One side of a flooded towed body, 500 mm in outside diameter, needs a removable cover from x = 0 to 1,050 mm and from the crown round to 147°, which lets 2 to 5 kHz sound and sea water through; five a year. Frame straps of 245.8 radius behind both seams have M6 threads 3.2° inside the edges, at x = 16, 152, 418, 757 and 1,024 on the crown and 16, 522 and 1,024 below, and 12 mm air holes on the crown line at 105, 460, 635 and 900. A tow lug 20 thick and 164 long rises through the crown at x = 285, with 8 mm gussets at 219 and 351 whose feet reach round to 14.5°, and a 350 mm key must draw out M6 screws with 10.8 mm washers at x = 75, 445, 865 and 955, which stand 134 to the side of the hull axis and 106 below it.

Sound passes thin metal easily: at 5 kHz, 4 mm of aluminium costs a flat wave less than 0.1 dB. The panel is therefore 4 mm 5052, cut flat, rolled to an inner radius of 246 mm and painted.

Water gets 96 holes of 18 mm, in six rows from 52.5° to 127.5°, or 24,400 mm² in all. The top row has a second job. From there the key leans only about 15° to reach the inner screws, and an 18 mm hole passes their 10.8 mm washers.

The crown edge is notched round the lug with 1 mm of room. Slots 10 mm wide, with round ends, clear the gussets. Half-holes of 12 mm on the same edge complete the air vents with the opposite panel.

Eight M6 screws hold the panel. Flooding holes and outer edges are lightly broken for hands and paint; the screw holes stay square.

The model, in build123d:

```python
"""Fore starboard panel."""

import math
from build123d import *

HULL_R = 250
SKIN = 4  # painted 5052 sheet
SKIN_R = HULL_R - SKIN
FRAME_R = SKIN_R - 0.2  # room for the paint
SEAM = 0.5
EDGE_BREAK = 0.3  # on the cut edges of skin and cradle that a hand meets
NOSE_X = 1050
BILGE = 147  # clock of the seam between side and belly panels
PORT_D, PORT_PITCH = 18, 60  # the flooding holes
HOLE_BREAK = 0.4  # a touch of the countersink takes the burr off flooding holes and drains
PORT_CLOCKS = [90 + 15 * (row - 2.5) for row in range(6)]
FORE_PORTS = [60 + PORT_PITCH * column for column in range(16)]
SCREW_CLOCK = 3.2  # skin screws stand so far to each side of a seam
FORE_CROWN_SCREWS = [16, 152, 418, 757, 1024]
FORE_BILGE_SCREWS = [16, 522, 1024]
AIR_D = 12
FORE_VENTS = [105, 460, 635, 900]
HATCH_XS, HATCH_W, HATCH_CLOCKS, HATCH_R = [-75, -825], 104, (46, 96), 20  # to port: an arm's way to the tether's socket and clamp, and to the tail's screws
COVER_LAP = 10
COVER_REACH = 6
COVER_SCREW_X = 40
BEACON_CLOCK, BEACON_HOLE = 30, 64  # the transponder's head stands out of the port shoulder
GROMMET_X = -135
GROMMET_HOLE = 68
RING_T = 8
CRADLE_X, SADDLE_X = 45, 720
SADDLES = [CRADLE_X + way * SADDLE_X for way in (-1, 1)]  # a ring stands over each saddle of the cradle
SADDLE_RING = SADDLES[0]
LUG_X = 285
LUG_LENGTH = 164
LUG_T = 20
GUSSET_T = 8
GUSSET_X = 66
GUSSET_CLOCK = 14.5
SENSOR_D = 50
BEACON_X = SADDLE_RING - RING_T / 2 - SENSOR_D / 2
CLEAR = {3: 3.4, 4: 4.5, 5: 5.5, 6: 6.6, 8: 9, 10: 11, 12: 13.5, 16: 17}
CLINCH_HOLE = {5: 6.4, 6: 8.7}


def sin(degrees):
    return math.sin(math.radians(degrees))


def cos(degrees):
    return math.cos(math.radians(degrees))


def arc_degrees(length, radius):
    return math.degrees(length / radius)


def clock_yz(radius, clock):
    return (-radius * sin(clock), radius * cos(clock))


def radial(x, clock, radius):
    """A place on the hull, its z pointing outward."""
    return Rot(clock, 0, 0) * Pos(x, 0, radius)


def sector(inner, outer, first, last, plane=Plane.XY):
    """Part of a ring between two clock angles."""
    middle = (first + last) / 2
    with BuildSketch(plane) as sketch:
        with BuildLine():
            for radius in (inner, outer):
                ThreePointArc(*[clock_yz(radius, clock) for clock in (first, middle, last)])
            for clock in (first, last):
                Line(clock_yz(inner, clock), clock_yz(outer, clock))
        make_face()
    return sketch.sketch


def rolled_patch(x, length, clocks, inner, outer, corner):
    """A rectangle with round corners, rolled about the axis."""
    with BuildPart() as patch:
        extrude(sector(inner, outer, *clocks, Plane.YZ.offset(x)), length / 2, both=True)
        fillet(patch.edges().filter_by(GeomType.LINE).group_by(SortBy.LENGTH)[0], corner)
    return patch.part


def rolled_hole(x, clock, diameter, middle_r):
    """Sections of a large hole that is cut in the flat and then rolled: its sides point at the axis."""
    sections = []
    for radius in (middle_r - 12, middle_r + 12):
        with BuildSketch(Plane(radial(x, clock, radius))) as sketch:
            Ellipse(diameter / 2, radius * math.tan(diameter / 2 / middle_r))
        sections.append(sketch.sketch)
    return sections


def sheet_edges(builder):
    """The cut edges of a flat or rolled sheet, on both of its faces."""
    return builder.faces().sort_by(SortBy.AREA)[-2:].edges()


SEAM_CLOCK = arc_degrees(SEAM / 2, HULL_R)
FORE_SPAN = (SEAM / 2, NOSE_X - SEAM)
SKIN_MID_R = HULL_R - SKIN / 2
LUG_NOTCH = (LUG_X, LUG_LENGTH + 2, arc_degrees(LUG_T / 2 + 1, FRAME_R))
GUSSET_SLOT = GUSSET_T + 2
GUSSET_NOTCHES = [(LUG_X + way * GUSSET_X, GUSSET_SLOT, GUSSET_CLOCK) for way in (-1, 1)]
COVER_SCREWS = [(way * COVER_SCREW_X, clock) for clock in (HATCH_CLOCKS[0] - COVER_REACH / 2, HATCH_CLOCKS[1] + COVER_REACH / 2) for way in (-1, 1)]
HATCH_SCREWS = [(middle + x, clock) for middle in HATCH_XS for x, clock in COVER_SCREWS]
COVER_W = HATCH_W + 2 * COVER_LAP


def side_screws(crown, bilge):
    return [(x, SCREW_CLOCK) for x in crown] + [(x, BILGE - SCREW_CLOCK) for x in bilge]


def flooding_holes(columns, hatch):
    """None lies under a hatch's cover."""
    covered = [x for x in columns for middle in HATCH_XS if hatch and abs(x - middle) < COVER_W / 2]
    return [(x, clock) for x in columns for clock in PORT_CLOCKS if x not in covered or clock > HATCH_CLOCKS[1] + COVER_REACH]


def side_panel(span, ports, vents, screws, lug, port_side=False, hatch=False):
    with BuildPart() as panel:
        extrude(sector(SKIN_R, HULL_R, SEAM_CLOCK, BILGE - SEAM_CLOCK, Plane.YZ.offset(span[0])), span[1] - span[0], dir=(1, 0, 0))
        with Locations(*[radial(x, 0, HULL_R) for x in vents]):
            Hole(AIR_D / 2, 2 * SKIN)
        if hatch:
            for x in HATCH_XS:
                add(rolled_patch(x, HATCH_W, HATCH_CLOCKS, SKIN_R - 1, HULL_R + 1, HATCH_R), mode=Mode.SUBTRACT)
            loft(rolled_hole(BEACON_X, BEACON_CLOCK, BEACON_HOLE, SKIN_MID_R), mode=Mode.SUBTRACT)
        chamfer(sheet_edges(panel), EDGE_BREAK)
        with Locations(*[radial(x, clock, HULL_R) for x, clock in flooding_holes(ports, hatch)]):
            CounterSinkHole(PORT_D / 2, PORT_D / 2 + HOLE_BREAK, 2 * SKIN, 90)
        # What screws, lug, grommet and press nuts fill keeps a square edge.
        with Locations(*[radial(x, clock, HULL_R) for x, clock in screws]):
            Hole(CLEAR[6] / 2, 2 * SKIN)
        if lug:
            for x, length, clock in [LUG_NOTCH, *GUSSET_NOTCHES]:
                extrude(sector(SKIN_R - 1, HULL_R + 1, -1, clock, Plane.YZ.offset(x)), length / 2, both=True, mode=Mode.SUBTRACT)
            with Locations(*[radial(x, clock, HULL_R) for x, _, clock in GUSSET_NOTCHES]):
                Hole(GUSSET_SLOT / 2, 2 * SKIN)
        else:
            loft(rolled_hole(GROMMET_X, 0, GROMMET_HOLE, SKIN_MID_R), mode=Mode.SUBTRACT)
        if hatch:
            with Locations(*[radial(x, clock, HULL_R) for x, clock in HATCH_SCREWS]):
                Hole(CLINCH_HOLE[6] / 2, 2 * SKIN)
        if port_side:
            mirror(about=Plane.XZ, mode=Mode.REPLACE)
    return panel.part


FORE_SIDE = dict(span=FORE_SPAN, ports=FORE_PORTS, vents=FORE_VENTS, screws=side_screws(FORE_CROWN_SCREWS, FORE_BILGE_SCREWS), lug=True)

result = side_panel(**FORE_SIDE)
```
